On the inner end of a drone's sliding arm, a tube 30 mm across, sits the part that stops the arm at both ends of its 155 mm stroke and sets its angle. All sizes are from the tube's axis. With the arm out, the part has the last 16 mm of tube to sit on, up to the face of a guide block, and two 4 mm dowels, 24 mm long and 21.5 mm to either side, must stand 12 mm out of it into that block. Decks lie 22 mm above and below; the upper one, 2.5 mm thick, has a slot 7.3 mm wide over the axis that can guide and end the stroke. An electrical plug sits against a side face at 26 mm, on M3 screws 5 mm above and below the axis and 6 mm from the tube's inner end. The user pulls with up to 50 N. The yearly need is 160.

One piece carries the stop face, the dowels and the plug, so their positions hold together. I mill it from 6061 and bore and ream it in one set-up.

The body is a 41 mm ring, 16 mm long, crossed by a bar 52 by 18 mm. The bar holds the dowels and offers the plug its face at 26 mm. The dowel holes are reamed to 3.98 mm for a press fit, and each dowel sits 12 mm deep.

The 30.1 mm bore leaves a thin gap for retaining compound, which sets with the dowels home in the guide, so the angle is fixed where it matters. An M4 screw from the top also goes through the tube's wall and pins it. Its 7 mm head runs in the deck's slot and ends the stroke, so one screw does two jobs. The top is cut flat at 20 mm to seat that head, and it clears the deck by 2 mm.

The model, in CadQuery:

```python
"""Stop collar, along Z from the tube's inner end to the guide block, with Y upward."""

import math
import cadquery as cq

LEAD_IN = 0.4
GUIDE_RS = (205, 258)
GUIDE_T = 12
PHASE_SCREW_Z = 5
TUBE_D = 30
TUBE_IN = 189
STOP_D, STOP_W, STOP_BAR = 41, GUIDE_RS[0] - TUBE_IN, (52, 18)
STOP_DOWEL = (4, 24)
STOP_DOWEL_X = 21.5
DOWEL_GRIP = 0.02  # a pressed dowel's hole is reamed this much under size
KEY_Z = 20


def tapped(plane, places, d, depth):
    """Blind tapped holes: the thread, and the tap drill's run below it."""
    thread = plane.pushPoints(places).circle(d / 2).extrude(-depth)
    drill = plane.pushPoints(places).circle(TAP_DRILL[d] / 2).extrude(-(depth + TAP_RUN))
    return thread.union(drill)


def led_bore(body, d):
    """A through bore along Z with a lead-in at each end."""
    return (
        body.faces(">Z").workplane(origin=(0, 0, 0)).hole(d)
        .edges("%CIRCLE").filter(lambda e: abs(e.radius() - d / 2) < 0.01)
        .chamfer(LEAD_IN)
    )


TAP_DRILL, TAP_RUN = {3: 2.5, 4: 3.3, 5: 4.2, 6: 5}, 2
PHASE_THREAD = 6
STOP_DOWELS = [(-STOP_DOWEL_X, 0), (STOP_DOWEL_X, 0)]
PHASE_TAPS = [(y, 0) for y in (-PHASE_SCREW_Z, PHASE_SCREW_Z)]  # for the plug's screws, 6 from the tube's inner end


def stop_blank():
    bar = (
        cq.Workplane("XY")
        .box(*STOP_BAR, STOP_W, centered=(True, True, False))
        .edges("|Z").fillet(1)
    )
    above_key = (
        cq.Workplane("XY", origin=(0, KEY_Z, 0))
        .box(STOP_D, STOP_D, STOP_W, centered=(True, False, False))
    )
    return (
        cq.Workplane("XY").circle(STOP_D / 2).extrude(STOP_W)
        .union(bar)
        .edges("|Z")
        .filter(lambda e: abs(math.hypot(e.Center().x, e.Center().y) - STOP_D / 2) < 0.01)
        .fillet(3.5)
        .cut(above_key)
    )


STOP_BORE = TUBE_D + 0.1

stop_key = cq.Workplane("XZ", origin=(0, KEY_Z, STOP_W / 2)).circle(4 / 2).extrude(KEY_Z)
phase_plane = cq.Workplane("YZ", origin=(STOP_BAR[0] / 2, 0, GUIDE_T / 2))

collar = (
    led_bore(stop_blank(), STOP_BORE)
    .cut(stop_key)
    .cut(tapped(phase_plane, PHASE_TAPS, 3, PHASE_THREAD))
    .faces(">Z").workplane(origin=(0, 0, 0))
    .pushPoints(STOP_DOWELS).hole(STOP_DOWEL[0] - DOWEL_GRIP)
)

result = collar
```
